An ultrasonic ring motor turns each axis of a surveying instrument directly. This part carries the travelling wave and drives the friction ring that is pressed on it.

What it meets:
- On its back, a bonded piezoceramic ring, 60 × 45 × 0.5 mm, driven at about 40 kHz. It must touch nothing else.
- A flat carrier plate with four M2.5 threads and two 2 mm dowels, all on a 16 mm radius; the dowels are opposite each other, 45 degrees from the threads. A 26 mm hub may pass through the middle.
- On its front, a flat resin lining from 23.3 to 29.7 mm radius, pressed on with 160 N.

It must give 0.5 N m and withstand 0.85 N m, where a clutch slips. Room: 62 mm across, and 6.5 mm deep from the plate to the lining's face. Two go in each instrument, 6,000 a year.

The ring has to vibrate freely while its middle is held still. I separate the two by a web 0.8 mm thick, from 18.5 to 22.5 mm radius. The web carries the whole preload; as a plain cantilever from hub to track it sees about 100 MPa.

The ring is 60 mm outside and 45 inside, like the ceramic, and 5 mm thick. Forty-eight slits, 1 mm wide and 2.5 deep, cut its upper half into teeth. They enlarge the sideways motion at the tips without making the ring stiffer. The tips narrow to a track from 24.5 to 28 mm radius, inside the lining's edges.

The hub reaches 1.5 mm behind the ring, which leaves 1 mm behind the ceramic. Its dowel holes take 27 N each at 0.85 N m.

Phosphor bronze damps the wave little and machines well. The piece is turned from tube, then drilled and slit. Grinding and lapping of the teeth come last, because slitting disturbs their flatness.

CAD program (FreeCAD, mm):

```python
"""Motor vibrator. z = 0 is the ring's back, on which the ceramic is bonded; the carrier plate lies at z = -1.5, and the teeth point up."""

import math
import FreeCAD as App
import Part
from FreeCAD import Vector


def sin(degrees):
    return math.sin(math.radians(degrees))


def cos(degrees):
    return math.cos(math.radians(degrees))


def around(radius, count, start=0):
    """Places evenly spaced on a circle."""
    return [(radius * cos(start + k * 360 / count), radius * sin(start + k * 360 / count)) for k in range(count)]


CLEAR = {2: 2.4, 2.2: 2.5, 2.5: 2.9, 2.9: 3.3, 3: 3.4}
RING_OUT, RING_IN = 30, 22.5
PIEZO_GAP = 1
PIEZO = 0.5
VIBRATOR = 5
STATOR_HUB, STATOR_WEB = (13.2, 18.5), 0.8  # the ring swings freely on a thin web; only the hub is held
STATOR_SCREWS = around(16, 4, 45)
STATOR_DOWELS = around(16, 2, 90)
TEETH, SLIT_WIDTH, SLIT_DEPTH = 48, 1, 2.5


def turn(profile):
    """A turned piece, through corners (r, z)."""
    points = [Vector(r, 0, z) for r, z in profile]
    face = Part.Face(Part.makePolygon(points + points[:1]))
    return face.revolve(Vector(0, 0, 0), Vector(0, 0, 1), 360)


def holes(z, spots, d, depth):
    """Holes into the face that lies at height z."""
    return [Part.makeCylinder(d / 2, depth, Vector(x, y, z - depth)) for x, y in spots]


TOOTH_ROOT = VIBRATOR - SLIT_DEPTH


def vibrator_profile(stock=0):
    """With stock: as turned, before its teeth are ground and lapped."""
    (bore, hub), seat = STATOR_HUB, -PIEZO - PIEZO_GAP
    return [(bore, seat + 0.3), (bore + 0.3, seat), (hub, seat), (hub, 0), (RING_OUT, 0), (RING_OUT, TOOTH_ROOT - 0.1),
            (RING_OUT - 2, VIBRATOR + stock), (RING_IN + 2, VIBRATOR + stock), (RING_IN, TOOTH_ROOT - 0.1),
            (RING_IN, STATOR_WEB), (bore, STATOR_WEB)]


ring = turn(vibrator_profile())
for spots, d in ((STATOR_SCREWS, CLEAR[2.5]), (STATOR_DOWELS, 2.05)):
    ring = ring.cut(holes(STATOR_WEB, spots, d, 3))

slit = Part.makeBox(10, SLIT_WIDTH, 3, Vector((RING_IN + RING_OUT) / 2 - 5, -SLIT_WIDTH / 2, TOOTH_ROOT))
ring = ring.cut([slit.rotated(Vector(0, 0, 0), Vector(0, 0, 1), k * 360 / TEETH) for k in range(TEETH)])

result = ring
Part.show(result)
```
